- Joins the end of a cross tie to the side of a bridge girder.
- The tie is a square steel tube, 160 × 160 mm with 8 mm walls, and meets the girder at a right angle.
- The girder's side is a flat steel web, 8 mm thick. The tie's centre is 240 mm above the girder's underside.
- No stiffener stands behind it: the nearest at its height is 740 mm away along the girder.
- Load: 5 kN push or pull along the tie, when the bridge brakes with a laden trolley that only one girder guides.
- Indoors, painted with the bridge; eight a year.

The weak member here is the web. A tube welded straight to it would pull on 8 mm of unsupported plate along four thin lines, with the hardest spots at the corners.

A square of S355, 250 × 250 × 12 mm, goes between them. It stands 45 mm beyond the tube on every side, which leaves room for a fillet weld round the tube and another round the pad. The web is then loaded along a 1,000 mm outline instead of the tube's 640 mm. Under the tube, pad and web together are 20 mm thick.

There are no holes, and the edges stay square because they lie in the weld. The pad is laser-cut from plate. Being square, it can go on any way round.

The model, in build123d:

```python
"""Tie pad."""

from build123d import *

TIE_PAD_W = 250
TIE_PAD_T = 12
outline = (TIE_PAD_W, TIE_PAD_W)
thick = TIE_PAD_T
holes = ()
windows = ()

with BuildPart() as part:
    with BuildSketch():
        if isinstance(outline, Sketch):
            add(outline)
        elif isinstance(outline, tuple):
            Rectangle(*outline)
        else:
            Polygon(*outline, align=None)
        for centres, d in holes:
            with Locations(*centres):
                Circle(d / 2, mode=Mode.SUBTRACT)
        for centres, length, width, radius in windows:
            with Locations(*centres):
                RectangleRounded(length, width, radius, mode=Mode.SUBTRACT)
    extrude(amount=thick, dir=(0, 0, 1))

result = part.part
```
